Wet gear that takes a pool robot's drive from the motor to the cross shaft. Positions are along the shaft, from the robot's middle, in mm.
- Meshes 1 to 1 with the motor's gear: 22 teeth, module 1.5, 20 degrees, filled nylon, centres 33 apart, teeth from 70 to 78.
- Sits on an 8 mm stainless shaft with a 3 x 14 cross pin at 65.5. The shaft is pushed through the gear first, and the pin is then driven in from the side.
- A bearing bush ends at 92; the gear keeps the shaft from shifting that way.
- Beside the pin, up to 68.6, a round housing of 21.3 radius stands on the motor's axis.
- 1.5 N m at 110 rpm, both ways, and 2 N m when a track jams. No grease, only chlorinated water with some grit.
- 10,000 a year.

Running in water against filled nylon, acetal is the natural partner: it slides without grease and hardly swells. At 2 N m the teeth carry 2 / 0.0165 = 121 N. Over 8 mm of width and module 1.5 that bends a root by about 30 MPa, roughly half of what acetal stands.

A hub of 14 mm reaches over the cross pin, with a slot 3.3 mm wide right across it, so the pin can be driven in with the gear in place. The pin bears on 3 mm of hub each side of the shaft: 182 N on 9 mm², or 20 MPa. At 7 mm radius the hub passes the motor's housing with over 4 mm to spare.

On the other side a 13 mm hub runs to 0.4 mm from the bush and limits the shaft's end play. Ring grooves 2.7 mm deep in both faces keep the walls even for moulding. The backlash is 0.3 mm.

The model, in build123d:

```python
"""Shaft gear."""

from math import acos, cos, pi, radians, sin, sqrt, tan
from build123d import *

DRAFT = 0.7
LEAN = tan(radians(DRAFT))
SHAFT_D = 8
BEARING_X = 103
BUSH_L = 11
MODULE = 1.5
GEAR_W = 8
BACKLASH = 0.3
GEAR_TEETH = 22
GEAR_X = 70
FLAT = 3
PIN_D, PIN_L = 3, 14
GEAR_PIN_X = 65.5


def trunk(*levels):
    """A drafted block through rectangles (x0, x1, y0, y1, corner radius, z)."""
    wires = []
    for x0, x1, y0, y1, r, z in levels:
        wire = Wire.make_polygon([(x0, y0, z), (x1, y0, z), (x1, y1, z), (x0, y1, z)])
        wires.append(wire.fillet_2d(r, wire.vertices()) if r else wire)
    return Solid.make_loft(wires, ruled=True)


def drafted(x0, x1, y0, y1, z0, z1, r=0, flare=-1):
    """A block with the given plan at z0, which narrows (flare -1) or widens (1) toward z1 by the draft."""
    g = flare * LEAN * abs(z1 - z0)
    return trunk((x0, x1, y0, y1, r, z0), (x0 - g, x1 + g, y0 - g, y1 + g, r and r + g, z1))


def peg(at, way, length, d, flare=0):
    """A round of diameter d at `at`, which runs along `way` and widens (flare 1) or narrows (-1) by the draft."""
    plane = Plane(at, z_dir=way)
    return Solid.make_cone(d / 2, d / 2 + flare * LEAN * length, length, plane) if flare else Solid.make_cylinder(d / 2, length, plane)


def turned(*profile, arc=360):
    """A profile of (radius, z) turned about z."""
    return Solid.revolve(Face(Wire.make_polygon([(r, 0, z) for r, z in profile])), arc, Axis.Z)


UP, DOWN = (0, 0, 1), (0, 0, -1)


def gear_wire(teeth, z, shift=0, thin=BACKLASH / 2, tip=1, root=1.25, shrink=0):
    """An involute outline at height z with a tooth on +x; tip and root in modules. shrink sets the whole outline in, for draft."""
    r, pressure = MODULE * teeth / 2, radians(20)
    base, top, bottom = r * cos(pressure), r + MODULE * (tip + shift) - shrink, r - MODULE * (root - shift) - shrink
    involute = lambda a: tan(a) - a
    half = lambda q: (MODULE * (pi / 2 + 2 * shift * tan(pressure))
        - thin - 2.2 * shrink) / (2 * r) + involute(pressure) - involute(acos(min(base / q, 1)))
    at = lambda q, a: Vector(q * cos(a), q * sin(a), z)
    start, edges = max(base, bottom), []
    for k in range(teeth):
        a, step = 2 * pi * k / teeth, 2 * pi / teeth
        rise, fall = ([at(q, a + s * half(q)) for q in (start, (start + top) / 2, top)] for s in (-1, 1))
        edges += [Edge.make_three_point_arc(*rise), Edge.make_three_point_arc(rise[2], at(top, a), fall[2]), Edge.make_three_point_arc(*fall[::-1])]
        edges.append(Edge.make_three_point_arc(fall[0], at(bottom, a + step / 2), at(start, a + step - half(start))))
    return Wire(edges)


def pin_slot(mouth, floor, half=10):
    """The slot across a hub that takes a cross pin."""
    return drafted(-PIN_D / 2 - 0.15, PIN_D / 2 + 0.15, -half, half, mouth, floor)


def bore(z0, z1, d=SHAFT_D + 0.15, flat=False):
    """A bore for an 8 mm shaft, with or without its flat: a straight land in the middle, and draft toward each end."""
    middle, land, wires = (z0 + z1) / 2, min(3.5, 0.4 * (z1 - z0)), []
    for z in (z0, middle - land, middle + land, z1):
        g = 0.01 * (abs(z - middle) - land)
        r, x = d / 2 + g, FLAT + 0.08 + g
        a, b = (x, sqrt(r * r - x * x), z), (x, -sqrt(r * r - x * x), z)
        wires.append(Wire([Edge.make_three_point_arc(a, (-r, 0, z), b), Edge.make_line(b, a)] if flat else [Edge.make_circle(r, Plane.XY.offset(z))]))
    return Solid.make_loft(wires, ruled=True)


def gear(teeth, z, shift=0):
    return Solid.extrude(Face(gear_wire(teeth, z, shift)), (0, 0, GEAR_W))


start, top, end = GEAR_PIN_X - 2, GEAR_X + GEAR_W, BEARING_X - BUSH_L - 0.4
with BuildPart() as part:
    add(gear(GEAR_TEETH, GEAR_X))
    for z, way in ((GEAR_X, 1), (top, -1)):
        add(turned((7, z), (12, z), (11.8, z + way * 2.7), (7.2, z + way * 2.7)), mode=Mode.SUBTRACT)
    add([peg((0, 0, GEAR_X), DOWN, GEAR_X - start, PIN_L, -1), peg((0, 0, top), UP, end - top, 13, -1)])
    add([bore(start, end), pin_slot(start, GEAR_PIN_X + PIN_D / 2 + 0.1)], mode=Mode.SUBTRACT)

result = part.part
```
